First link of a cleanroom robot arm, 120 mm from shoulder to elbow. Datum: shoulder axis at the link's underside, x toward the elbow, mm.

- Space: z = -2 to 34.
- Shoulder shaft, from below: flange 62 diameter, 5 thick; six M3 threads on a 26 radius, from 30°; 4 mm pin at (20, 0).
- Above the flange: a pulley 64 across, fitted from above, with fittings up to z = 28.7. Its 17.5 hub passes down to the shaft.
- Belt: 10 wide, centred at z = 15.5, to a 30 mm pulley at the elbow; 20 mm idler at (70, 8.5), its M3 screw at (71.5, 8.5) from below.
- Elbow post, from below: foot 46 diameter, top face at z = 8.5; four M2.5 screws on a 19.6 radius at ±35° and ±90°; on the same radius at 0°, a 3 mm dowel, pressed 3 deep into the link.
- Elbow hub, turning: 33.4 diameter, widening to 40 at z = 29.3. Dust must stay in; no rubbing.
- Elbow load: 12 N down, 2 N m tilt. 150 a year.

The link is a closed-in box that must open from both sides: the shoulder pulley goes in from above, the elbow post and idler from below. I mill it from solid 6061-T6, 31 mm high, with ends of 40 and 25 mm radius.

The shoulder and elbow seats are bored in the same set-up from below, which keeps their axes parallel. A 3.5 mm web over the shaft's flange takes six countersunk screws. The shoulder room has a 33 mm radius, 1 mm more than the pulley. It is milled from above to x = 46, and the belt room from below starts at x = 34; the belt passes where they overlap.

Two bays lighten the middle, leaving 4 mm walls and a 3 mm skin, thinner where the shoulder's cover is let in. The moment is at most 12 × 0.12 + 2 = 3.4 N m. The two walls alone, 26.5 mm high, would carry it at under 4 MPa.

At the elbow, a 34 mm bore and a 40.6 mm well, 2 mm deep, follow the hub with 0.3 mm gaps. Rebates 1.5 mm deep take flush covers.

The part in FreeCAD (millimetres):

```python
"""Lower link."""

import FreeCAD as App
import Part
from FreeCAD import Vector
from math import acos, asin, cos, degrees, radians, sin, tan

LINK = 120  # between joints, both links
EDGE = 0.3  # lead-in on turned edges and seats
BASE_T = 8
COLUMN_H = 124
TOP_T = 8
Z_SEAM = BASE_T + COLUMN_H
Z_TOP = Z_SEAM + TOP_T
SHOULDER_R, ELBOW_R = 40, 25
LOWER_H = 31
LINK_EDGE = 0.5
COVER_T, COVER_RIM = 1.5, 1.2
Z_LOWER = Z_TOP + 2
Z_UPPER = Z_LOWER + LOWER_H + 3
JOINT_W = 5  # 71801
IDLER_W = 5  # 688
ELBOW_SPACER = 15
ELBOW_STACK = 2 * JOINT_W + ELBOW_SPACER
LIP = 1  # under the outer rings of a joint
NUT_H = 3.5
LABYRINTH = 0.3  # the stepped gap round each hub, between a belt's room and the clean air
BELT_W = 10
TRACK = BELT_W + 1
FLANGE_T = 1
LOWER_IDLER = (70, 8.5)
ECCENTRIC = 1.5
IDLER_RISE = 4
DOWEL = 3
STOP_PIN = 4
Z_FLANGE = Z_LOWER
SHAFT_FLANGE_D = 62
SHAFT_FLANGE_T = 5
SHAFT_SCREW_R = 26
SHAFT_SCREW_ANGLES = range(30, 360, 60)
Z_FLANGE_TOP = Z_FLANGE + SHAFT_FLANGE_T
Z_SHOULDER_PULLEY = Z_FLANGE_TOP  # it stands on the lock nut
SHOULDER_HUB_H = 4
Z_LOWER_BELT = Z_SHOULDER_PULLEY + SHOULDER_HUB_H + FLANGE_T + TRACK / 2
REACH_STOP_R = 20
HUB_D = 40  # the steel hub between the links
HUB_BODY = 33.4
HUB_SUNK = 2
HUB_RECESS = 4.5
ELBOW_FOOT = 46
FOOT_T = 5
POST_SCREW_R, POST_SCREW_ANGLES = 19.6, (35, 90, -90, -35)
Z_ELBOW_PULLEY = Z_UPPER + HUB_RECESS  # the fixed one, on the lock nut
Z_ELBOW_STACK = Z_ELBOW_PULLEY - NUT_H - ELBOW_STACK
Z_HUB = Z_ELBOW_STACK - LIP
Z_ELBOW_POST = Z_HUB - 0.5 - FOOT_T
LOWER_WALL = 4
POCKET_R = 5.5
SHOULDER_ROOM_R, ELBOW_ROOM_R, PULLEY_WAY = 33, HUB_BODY / 2 + LABYRINTH, 20
SHOULDER_ROOM_END, BELT_ROOM_START = 46, 34  # one is milled from above, the other from below; the belt passes where they meet
SHOULDER_FLOOR = SHAFT_FLANGE_T + SHOULDER_HUB_H - 0.5
LOWER_BAYS, LOWER_SKIN = ((42, 62), (81, 98)), 3
LOWER_IDLER_SEAT = Z_LOWER_BELT + IDLER_W / 2 + IDLER_RISE - Z_LOWER
CAP_END, CAP_SCREW_R, CAP_SCREW_ANGLE, CAP_END_SCREW = 50, 35.5, 130, (38, 31)  # over the shoulder pulley; free when the arm is stretched
ROOT_COVER_SCREWS, LOWER_COVER_SCREWS = ([(x, y), (x, -y)] for x, y in ((28, 25), (75.5, 25.5)))
ROOT_COVER_START = 18
UP, DOWN = 1, -1
PITCHES = {2: 0.4, 2.5: 0.45, 3: 0.5, 4: 0.7, 5: 0.8}
PRESS = {DOWEL: 0.02, STOP_PIN: 0.03}
CLEARANCE = {2: 2.4, 2.5: 2.9, 3: 3.4, 4: 4.5, 5: 5.5}


def turned(rim, x, y, z=0, along=UP):
    """A solid of revolution from (radius, height) points, its heights counted from z."""
    points = [Vector(r, 0, along * h) for r, h in rim]
    section = Part.Face(Part.makePolygon(points + points[:1]))
    solid = section.revolve(Vector(0, 0, 0), Vector(0, 0, 1), 360)
    return solid.translated(Vector(x, y, z))


def tapped(spots, z, along, size, depth, through=False):
    pitch = PITCHES[size]
    rim = [(0, 0), (size / 2, 0)]
    if through:
        rim += [(size / 2, depth + 0.01), (0, depth + 0.01)]
    else:
        bore = round(size - pitch, 2)
        bottom = depth + 3 * pitch
        rim += [(size / 2, depth), (bore / 2, depth), (bore / 2, bottom), (0, bottom + bore / 2 * tan(radians(20)))]
    return [turned(rim, x, y, z, along) for x, y in spots]


def clear(spots, z, along, size, depth):
    """Countersunk clearance holes."""
    d = CLEARANCE[size]
    sink = round(2.24 * size + 0.04, 2)
    rim = [(0, 0), (sink / 2, 0), (d / 2, (sink - d) / 2), (d / 2, depth + 0.01), (0, depth + 0.01)]
    return [turned(rim, x, y, z, along) for x, y in spots]


def dowelled(spots, z, along, depth, through=False, d=DOWEL, tight=False):
    """Reamed holes; a tight one is the one that its pin is pressed into."""
    sink = d + 2 * EDGE
    if tight:
        d = d - PRESS[d]
    rim = [(0, 0), (sink / 2, 0), (d / 2, (sink - d) / 2)]
    if through:
        rim += [(d / 2, depth + 0.01), (0, depth + 0.01)]
    else:
        bore = round(d - 0.2, 1)
        bottom = depth + 0.6
        rim += [(d / 2, depth), (bore / 2, depth), (bore / 2, bottom), (0, bottom + bore / 2 * tan(radians(20)))]
    return [turned(rim, x, y, z, along) for x, y in spots]


def polar(radius, *angles, centre=(0, 0)):
    return [(centre[0] + radius * cos(radians(a)), centre[1] + radius * sin(radians(a))) for a in angles]


def seat(x, y, d, mouth, floor):
    """A round seat with a lead-in, cut from its mouth to its floor."""
    way = 1 if floor > mouth else -1
    rim = [(0, mouth), (d / 2 + EDGE, mouth), (d / 2, mouth + way * EDGE), (d / 2, floor), (0, floor)]
    return turned(rim, x, y)


def oval(r0, r1, z0, z1):
    """Two circles along x and their tangents, between two heights."""
    a = degrees(acos((r0 - r1) / LINK))
    near = [Vector(x, y, z0) for x, y in polar(r0, a, 180, -a)]
    far = [Vector(x, y, z0) for x, y in polar(r1, -a, 0, a, centre=(LINK, 0))]
    outline = Part.Wire([
        Part.Arc(*near).toShape(),
        Part.LineSegment(near[2], far[0]).toShape(),
        Part.Arc(*far).toShape(),
        Part.LineSegment(far[2], near[0]).toShape(),
    ])
    return Part.Face(outline).extrude(Vector(0, 0, z1 - z0))


def between(body, x0, x1, radius):
    """The part of an oval between two stations, with its new corners rounded."""
    body = body.common(Part.makeBox(x1 - x0, LINK, LINK, Vector(x0, -LINK / 2, -LINK / 2)))
    corners = [
        e for e in body.Edges
        if min(abs(e.CenterOfMass.x - x0), abs(e.CenterOfMass.x - x1)) < 0.01 and abs(e.CenterOfMass.y) > 1
    ]
    return body.makeFillet(radius, corners)


SHAFT_SCREWS, REACH_STOP = polar(SHAFT_SCREW_R, *SHAFT_SCREW_ANGLES), polar(REACH_STOP_R, 0)  # the stop's pin also clocks the link


def lower_opening():
    """The covers' rebate, from the shaft's flange to the elbow."""
    return between(oval(SHOULDER_R - COVER_RIM, ELBOW_R - COVER_RIM, 0, COVER_T), ROOT_COVER_START, 2 * LINK, POCKET_R)


def cap_opening():
    return between(oval(SHOULDER_R - COVER_RIM, ELBOW_R - COVER_RIM, CAP_SEAT, LOWER_H), -LINK, CAP_END, POCKET_R)


def lower_bay(x0, x1):
    lean = asin((SHOULDER_R - ELBOW_R) / LINK)
    y0, y1 = ((SHOULDER_R - LOWER_WALL) / cos(lean) - x * tan(lean) for x in (x0, x1))
    points = [Vector(x, y, COVER_T) for x, y in ((x0, -y0), (x1, -y1), (x1, y1), (x0, y0), (x0, -y0))]
    bay = Part.Face(Part.makePolygon(points)).extrude(Vector(0, 0, LOWER_H - LOWER_SKIN - COVER_T))
    return bay.makeFillet(POCKET_R, [e for e in bay.Edges if abs(e.Vertexes[0].Z - e.Vertexes[-1].Z) > 1])


def lower_rooms():
    """The pockets that open downward."""
    belt_room = between(oval(SHOULDER_ROOM_R, ELBOW_ROOM_R, COVER_T, LOWER_IDLER_SEAT), BELT_ROOM_START, 2 * LINK, POCKET_R)
    return [lower_opening(), belt_room, *[lower_bay(*bay) for bay in LOWER_BAYS]]


def shoulder_rooms():
    """The pockets that open upward."""
    return [cap_opening(), between(oval(SHOULDER_ROOM_R, ELBOW_ROOM_R, SHOULDER_FLOOR, CAP_SEAT), -LINK, SHOULDER_ROOM_END, POCKET_R)]


POST_SEAT, CAP_SEAT, HUB_WELL = Z_ELBOW_POST + FOOT_T - Z_LOWER, LOWER_H - COVER_T, HUB_D + 2 * LABYRINTH
POST_SCREWS, POST_DOWEL = polar(POST_SCREW_R, *POST_SCREW_ANGLES, centre=(LINK, 0)), polar(POST_SCREW_R, 0, centre=(LINK, 0))
LOWER_IDLER_SCREW = (LOWER_IDLER[0] + ECCENTRIC, LOWER_IDLER[1])
CAP_SCREWS = [(x, side * y) for x, y in (*polar(CAP_SCREW_R, CAP_SCREW_ANGLE), CAP_END_SCREW) for side in (1, -1)]
LOWER_HOLES = [
    *tapped(ROOT_COVER_SCREWS, COVER_T, UP, 2, SHOULDER_FLOOR - COVER_T, True),
    *tapped(LOWER_COVER_SCREWS, COVER_T, UP, 2, 5.5),
    *clear(SHAFT_SCREWS, SHOULDER_FLOOR, DOWN, 3, SHOULDER_FLOOR - SHAFT_FLANGE_T),
    *tapped(CAP_SCREWS, CAP_SEAT, DOWN, 2, 5.5),
    *dowelled(REACH_STOP, SHAFT_FLANGE_T, UP, SHOULDER_FLOOR - SHAFT_FLANGE_T, True, STOP_PIN),
    *tapped(POST_SCREWS, POST_SEAT, UP, 2.5, 6),
    *dowelled(POST_DOWEL, POST_SEAT, UP, 3, tight=True),
    *tapped([LOWER_IDLER_SCREW], LOWER_IDLER_SEAT, UP, 3, 5.8),
]

link = oval(SHOULDER_R, ELBOW_R, 0, LOWER_H)
link = link.makeChamfer(LINK_EDGE, [e for e in link.Edges if abs(e.Vertexes[0].Z - e.Vertexes[-1].Z) < 0.01])
for room in lower_rooms() + shoulder_rooms():
    link = link.cut(room)
link = link.cut(seat(0, 0, SHAFT_FLANGE_D, 0, SHAFT_FLANGE_T))
link = link.cut(Part.makeCylinder(PULLEY_WAY / 2, SHOULDER_FLOOR))
link = link.cut(seat(LINK, 0, ELBOW_FOOT, COVER_T, POST_SEAT))
link = link.cut(seat(LINK, 0, HUB_WELL, LOWER_H, LOWER_H - HUB_SUNK))
link = link.cut(seat(LINK, 0, 2 * ELBOW_ROOM_R, LOWER_H - HUB_SUNK, LOWER_IDLER_SEAT))
for hole in LOWER_HOLES:
    link = link.cut(hole)

result = link.removeSplitter()
Part.show(result)
```
